The rod joins the sliding feet of two scissor links under a crawler's camera platform and carries them along two guides. Measured each way from the middle, the links lie at 16.5 to 19.5 mm with 6 mm holes, and must stay square and fixed to the rod. Bronze guides follow at 20 to 24 mm, with slots 6.2 mm high, and a steel rail closes each slot at 24 mm. The feet travel 50 mm. The deck lies 7 mm below the rod's axis, and a fixed bar comes within 6.5 mm in front of it. In a snatch the two ends together carry at most 420 N. The rod is open to sewage and grit; 150 are needed a year.

Each end has to hold a link firmly and still slide in a guide, so one diameter does both. I turn the rod from stainless 316, from both ends.

The ends are 6.02 mm: a press fit in the links' 6 mm holes, with 0.18 mm of play in the slots. They reach 23.6 mm from the middle, so the rails keep the rod in place with 0.4 mm to spare on each side. A chamfer of 0.4 mm leads them into the links.

Between the links the rod is 9 mm thick. Its shoulders set the links 33 mm apart and square, and it still clears the deck by 2.5 mm and the front bar by 2 mm.

With 210 N on one end, about 2.3 mm outside the link, bending is 480 N mm / 21.2 mm³ = 23 MPa.

CAD program (CadQuery, mm):

```python
"""Foot rod."""

import cadquery as cq

PRESS = 0.02
LEAD_IN = 0.4
RAIL_Y = 24
INNER_Y = 16.5
PIVOT_D = 8
FOOT_D = 6

rod = (
    cq.Workplane("XY")
    .cylinder(2 * (RAIL_Y - 0.4), (FOOT_D + PRESS) / 2)
    .faces("|Z")
    .edges()
    .chamfer(LEAD_IN)
)

result = rod.union(cq.Workplane("XY").cylinder(2 * INNER_Y, (PIVOT_D + 1) / 2))
```
